- Job: stops a lift-off powder tray from sliding forward off a machine bed.
- Datum: top rear edge of the bed's rear way, a steel bar with a vertical rear flank 45 mm high.
- The tray's base has a 4 mm sheet wall that stands on the way, its outside flush with that flank. The wall has two holes for M8 screws, 70 mm apart, 25 mm above the datum.
- The part must reach at least 10 mm below the datum, behind the flank.
- The tray lifts straight up, so nothing may hook under the way.
- Free space behind the flank: 60 mm.
- Load: a careless push of 300 N.
- Metal powder and workshop air.
- 150 a year: three per machine for trays, two more screwed to the same hole pair elsewhere.

The tray needs a tongue behind the way that slides out upward, so a flat plate does the job without a bend or a hook. It is laser-cut from 12 mm S235, 130 x 60 mm, with 8 mm corners that don't catch hands, then drilled and powder coated.

Two 9 mm holes, 70 mm apart, match the tray's wall. They sit 20 mm below the upper edge, which leaves the lower edge 15 mm below the way's top, against the 10 asked.

A push of 300 N acts at most 40 mm below the screws: 12 N m on the 112 x 12 mm that the holes leave is 4.5 MPa. The plate is symmetrical from left to right, so either face may point outward.

The model, in build123d:

```python
"""Keeper, drawn lying flat: on the tray, y points up and z to the rear.

The origin lies midway between the holes, on the face against the tray's wall, 25 mm above the way's top rear edge.
"""

import math
from build123d import *

CLEARANCE = {3: 3.4, 4: 4.5, 5: 5.5, 6: 6.6, 8: 9, 10: 11, 12: 13.5, 16: 17.5, 20: 22, 24: 26, 4.2: 4.8}
X = Vector(1, 0, 0)
Y = Vector(0, 1, 0)
Z = Vector(0, 0, 1)
CUT = Mode.SUBTRACT
HERE = Location()


def about(half, middle=0):
    return (middle - half, middle + half)


def facing(point, way, x_dir=None):
    """A place whose z points along way."""
    return Location(Plane(origin=point, z_dir=way, x_dir=x_dir or (Y if abs(Vector(way).X) > 0.9 else X)))


def outline(points):
    """A face through (u, v) or (u, v, corner radius)."""
    corners = [Vector(p[0], p[1]) for p in points]
    arcs = []
    for k, point in enumerate(points):
        here, radius = corners[k], point[2] if len(point) > 2 else 0
        back, on = (corners[k - 1] - here).normalized(), (corners[(k + 1) % len(points)] - here).normalized()
        half = math.radians(back.get_angle(on)) / 2
        reach = radius / math.tan(half)
        crown = here + (back + on).normalized() * (radius / math.sin(half) - radius) if radius else None
        arcs.append((here + back * reach, crown, here + on * reach))
    edges = []
    for (start, crown, end), following in zip(arcs, arcs[1:] + arcs[:1]):
        if crown is not None:
            edges.append(Edge.make_three_point_arc(start, crown, end))
        if (following[0] - end).length > 1e-6:
            edges.append(Edge.make_line(end, following[0]))
    return Face(Wire(edges))


def rectangle(u, v, r=0):
    return [(u[0], v[0], r), (u[1], v[0], r), (u[1], v[1], r), (u[0], v[1], r)]


def across(axis, at):
    """The sketch plane across an axis: (y, z) across x, (x, z) across y, (x, y) across z."""
    return Plane.YZ.offset(at) if axis == X else Plane.XZ.offset(-at) if axis == Y else Plane.XY.offset(at)


def slab(axis, span, points, mode=Mode.ADD, at=HERE):
    """Extrudes an outline along an axis."""
    extrude(at * (across(axis, span[0]) * outline(points)), span[1] - span[0], dir=Plane(at).from_local_coords(axis) - at.position, mode=mode)


def block(x, y, z, mode=Mode.ADD, r=0):
    slab(Z, z, rectangle(x, y, r), mode)


def turned(profile, places=(HERE,), mode=Mode.ADD):
    """Revolves (radius, z) about z, at each place."""
    solid = Solid.revolve(Plane.XZ * outline(profile), 360, Axis.Z)
    add([place * solid for place in places], mode=mode)


def steps(*spans, bore=0):
    """A turned profile from (diameter, z from, z to), in rising z."""
    return [(bore / 2, spans[0][1]), *((d / 2, z) for d, *ends in spans for z in ends), (bore / 2, spans[-1][2])]


def grid(xs, ys, z, way=Z):
    return [facing((x, y, z), way) for x in xs for y in ys]


KEEPER_HOLES = grid(about(35), [0], 12)

with BuildPart() as keeper:
    block(about(65), (-40, 20), (0, 12), r=8)
    turned(steps((CLEARANCE[8], -12, 0)), KEEPER_HOLES, CUT)

result = keeper.part
```
